We need the front cross member of a small outdoor sweeper's welded frame, 200 a year. Measure from its mid-length. It closes the gap between two 25 mm square rails, whose inner faces stand at ±205 mm, and must lie flush with them above and below.

The castor's post, 50 mm wide, is welded to the middle of its rear face. A kerb knock puts 1,500 N on the castor; a second member takes half, so count on 750 N upward at mid-length.

The removable nose hangs underneath. Its ledge is a 3 mm plate with M6 nuts welded below it, on the member's centre line at ±70 and ±170 mm. Its screws must go in from above. The area gets rain and road splash.

The member has to bridge 410 mm and sit flush with 25 mm rails, so I use the same 25 × 25 × 1.5 mm S235 tube, sawn square. With 750 N at mid-length the moment is 750 × 410 / 4 = 77 N m. On a section modulus of about 980 mm³ that is 78 MPa, a third of yield.

A screw through the full height would squeeze the hollow tube. So each of the four screws clamps the bottom wall only. The bottom wall has 6.6 mm holes, and the top wall 11 mm holes, which let the 10 mm head of an M6 cap screw and its key pass. An M6 × 12 then reaches through the 1.5 mm wall, the 3 mm ledge and the nut.

All holes are drilled in one jig, at ±70 and ±170 mm. The tube is powder-coated with the finished frame. The powder hardly reaches the inside, though. Left open, the four 11 mm holes would let in the rain, while the screw heads and the ledge close the holes below: water would stand in the tube and rust its 1.5 mm walls. So I close each top hole with a push-in rubber plug for an 11 mm hole in 1.5 mm sheet, once its screw is tight. Above the 6 mm screw head it has 16 mm of room. To take the nose off, the plugs are pulled out, and they go back in after the screws.

CAD program (CadQuery, mm):

```python
"""Nose tube. It stands on one end, so its mid-length is at z = 205; x points up in the frame."""

import cadquery as cq

CLEAR = {3: 3.4, 4: 4.5, 5: 5.5, 6: 6.6, 8: 9, 12: 12.5}


def mirrored(*values):
    return [s * v for v in values for s in (1, -1)]


TUBE = 25
TUBE_WALL = 1.5
FRAME = 230  # half width over the tubes
SPAN = 2 * (FRAME - TUBE)
NOSE_SCREWS, SCREW_WAY = (70, 170), 11  # a rubber plug closes each 11 mm hole once its screw is tight


def tube(length, size=(TUBE, TUBE, TUBE_WALL), start=0):
    width, height, wall = size
    plane = cq.Workplane("XY", origin=(0, 0, start))
    outside = plane.rect(width, height).extrude(length).edges("|Z").fillet(2 * wall)
    inside = plane.rect(width - 2 * wall, height - 2 * wall).extrude(length).edges("|Z").fillet(wall)
    return outside.cut(inside)


screws = [(0, x) for x in mirrored(*NOSE_SCREWS)]

result = (
    tube(SPAN)
    .copyWorkplane(cq.Workplane("YZ", origin=(TUBE / 2, 0, SPAN / 2)))
    .pushPoints(screws)
    .circle(SCREW_WAY / 2)
    .cutBlind(-TUBE_WALL)
    .copyWorkplane(cq.Workplane("YZ", origin=(-TUBE / 2, 0, SPAN / 2)))
    .pushPoints(screws)
    .circle(CLEAR[6] / 2)
    .cutBlind(TUBE_WALL)
)
```
